A rubber stone flap, 600 mm wide and 6 mm thick, hangs at the back of a mower against a 4 mm steel plate. Something must press its upper edge evenly on to that plate. Five M8 bolts pass through plate and rubber at 0, ±141 and ±282 mm from the middle, 14 mm below the rubber's top edge. Their flanges are 18 mm across. When the machine reverses, the flap may fold under and be pulled with 500 N. Stones, water and mud hit the outside. A flap is a wearing part, so the same part must serve again. 150 a year.

Bolts alone would pinch the rubber at five spots and let it tear from hole to hole. A strip, 596 × 28 × 3 mm, spreads the clamping along the whole edge, so the 500 N pull is held between the bolts as well. It stops 2 mm short of the rubber at each end. The 28 mm height centres on the bolts and leaves 5 mm of steel above and below their flanges. The outer holes lie 16 mm from the ends, which keeps the rubber's corners down. It is laser-cut from S235 with five 9 mm holes, and its corners are rounded to 4 mm. Zinc plating keeps it fit for the next flap.

CAD program (CadQuery, mm):

```python
"""Clamp strip. It lies on the rubber at z = 0; y is the height above the floor, and the rubber's top edge is at y = 139."""

import cadquery as cq

CLEAR = {4: 4.5, 6: 6.6, 8: 9, 10: 11, 12: 13.5}  # ISO 273 medium
APRON_HALF = 300
APRON_Z = 125
APRON_PITCH = 141

APRON_BOLTS = [(k * APRON_PITCH, APRON_Z) for k in range(-2, 3)]

result = (
    cq.Workplane("XY")
    .center(0, APRON_Z)
    .rect(2 * (APRON_HALF - 2), 28)
    .extrude(3)
    .edges("|Z")
    .fillet(4)
    .cut(cq.Workplane("XY").pushPoints(APRON_BOLTS).circle(CLEAR[8] / 2).extrude(3))
)
```
